Two small motors in a robot's hand are mounted by their rear ends, which have threads but nothing to centre on. This part goes between a motor's rear and its mount, and lines the two up. Datum: the motor's axis and rear face.

- Motor: case 57 mm across; four M3 threads on a 38 mm circle at 45°. Two socket housings, 27 mm wide, stick out on opposite sides at 0° and 180° to a radius of 32 mm.
- Mount: a flat face 3 mm behind the motor, with a 20 mm bore at least 2.5 mm deep. Its screws pass through into the motor.
- Load: up to 6.4 N m of tilt and 14 N m of torque.
- It is visible from the side, next to a black motor.
- It hangs at the end of the arm, so mass counts.
- Indoors. 600 a year.

The only true surface on the motor's rear is its outside. A rim 1.2 mm high, bored to 57.03 mm, slips over the case. It is two arcs rather than a full ring, because the socket housings need gaps; these are 27.4 mm wide, so the arcs' ends also key the disc.

On the other side a spigot of 19.97 mm, 2 mm high, enters the mount's bore without touching its bottom. The disc is 3 mm thick and 61 mm across, with two tabs that reach out over the sockets' housings.

The tilt pulls on a pair of screws with 6.4 / 0.027 = 0.24 kN, which the flat faces round the four 3.4 mm holes pass on. Between the screws a cross-shaped pocket, 1.5 mm deep, takes out about 6 g.

It is milled from 6061 and dyed black. Rim and spigot are on opposite sides, so the second set-up has to be centred on the first.

The part in CadQuery (millimetres):

```python
"""Spigot disc."""

import cadquery as cq

CLEAR = {2: 2.4, 3: 3.4, 4: 4.5}
LEAD_IN, SMALL_LEAD_IN = 0.5, 0.3
PILOT_PLAY = 0.03
PEG_PLAY = 0.2
SMALL_D = 57
BOSS_W = 27

SMALL_REAR = 38
DISC_T = 3
DISC_R = 30.5
DISC_TAB = (32.5, 23)
DISC_CHAMFER = 1.2
SMALL_PILOT, PILOT_H, SPIGOT_D, SPIGOT_H = SMALL_D + PILOT_PLAY, 1.2, 20, 2  # rims that centre on a small actuator's case, and a disc's spigot
RELIEF_W = 17
RELIEF_REACH = 26


def disc_blank():
    tabs = cq.Workplane("XY").rect(2 * DISC_TAB[0], DISC_TAB[1]).extrude(DISC_T).edges("|Z").fillet(2)
    return (
        cq.Workplane("XY")
        .circle(DISC_R)
        .extrude(DISC_T)
        .union(tabs)
        .edges("|Z")
        .filter(lambda e: abs(abs(e.Center().y) - DISC_TAB[1] / 2) < 0.01 and abs(e.Center().x) < DISC_R - 1)
        .fillet(2.6)
        .faces(">Z")
        .edges()
        .chamfer(DISC_CHAMFER)
    )


def case_rim():
    """Two arcs under a disc, which centre on a small actuator's case; their ends key it on the sockets' bosses."""
    gap = cq.Workplane("XY").rect(3 * DISC_R, BOSS_W + 2 * PEG_PLAY).extrude(-PILOT_H)
    return (
        cq.Workplane("XY")
        .circle(DISC_R)
        .circle(SMALL_PILOT / 2)
        .extrude(-PILOT_H)
        .faces("<Z")
        .edges(cq.selectors.RadiusNthSelector(0))
        .chamfer(SMALL_LEAD_IN)
        .cut(gap)
    )


def relief(depth):
    """A cross-shaped pocket between a small actuator's rear screws."""
    return (
        cq.Workplane("XY")
        .rect(2 * RELIEF_REACH, RELIEF_W)
        .extrude(depth)
        .union(cq.Workplane("XY").rect(RELIEF_W, 2 * RELIEF_REACH).extrude(depth))
        .edges("|Z")
        .fillet(4.2)
    )


spigot = (
    cq.Workplane("XY", origin=(0, 0, DISC_T))
    .circle((SPIGOT_D - PILOT_PLAY) / 2)
    .extrude(SPIGOT_H)
    .faces(">Z")
    .edges()
    .chamfer(LEAD_IN)
)

screw_holes = (
    cq.Workplane("XY")
    .polarArray(SMALL_REAR / 2, 45, 360, 4)
    .circle(CLEAR[3] / 2)
    .extrude(DISC_T)
)

result = (
    disc_blank()
    .union(case_rim())
    .cut(relief(DISC_T / 2))
    .union(spigot)
    .cut(screw_holes)
)
```
